Behind a mobile machine a tube arm holds the supply cable off the ground. It is bolted to a rear panel of only 4 mm steel, which needs help from behind.

- Datum: midway between the arm's two M10 bolts, which lie level, 156 mm apart. The bolts come from outside, through the arm's 10 mm foot and the panel.
- Nobody can hold a nut behind the panel once it is mounted.
- Load: 500 N in any direction at the arm's tip, 500 mm out, when the cable snags.
- Room on the panel's inner face: an oil cooler begins 20 mm below the datum and a shelf lies 39 mm above it. The body's side flanges, to which the panel is bolted, begin 255 mm to each side.
- 150 a year.

In the 4 mm panel an M10 thread would have under three turns, and a snagged cable would buckle the sheet around the bolts. I weld a tapped bar of 10 mm S355 behind it: one diameter of thread for each bolt, and no loose nuts.

The bar is 490 mm long, far more than the bolts need. It ends 10 mm short of the side flanges, so the pull runs along the bar to the edges where the panel is held, and not into its soft middle. Its height is 36 mm, which leaves 2 mm over the cooler.

With 500 N at 500 mm the moment is 250 N m. If the foot pivots on an edge about 32 mm from the bolts, each bolt carries 3.9 kN, which is little for M10. The bar is a plain laser blank; its threads are masked for paint.

The part in FreeCAD (millimetres):

```python
"""Cable arm backing."""

import FreeCAD as App
import Part
from FreeCAD import Vector

WALL_FLANGE_X = 255
CABLE_ARM_BOLTS = [(-78, 0), (78, 0)]
CABLE_ARM_T = 10


def make_cable_arm_backing():
    """Welded behind the rear panel"""
    x = WALL_FLANGE_X - 10
    plate = Part.makeBox(2 * x, 36, CABLE_ARM_T, Vector(-x, -18, 0))
    corners = [e for e in plate.Edges if e.BoundBox.ZLength > CABLE_ARM_T / 2]
    plate = plate.makeFillet(4, corners)
    bolts = [Part.makeCylinder(5, CABLE_ARM_T + 2, Vector(x, y, -1)) for x, y in CABLE_ARM_BOLTS]
    return plate.cut(bolts)


result = make_cable_arm_backing()
Part.show(result)
```
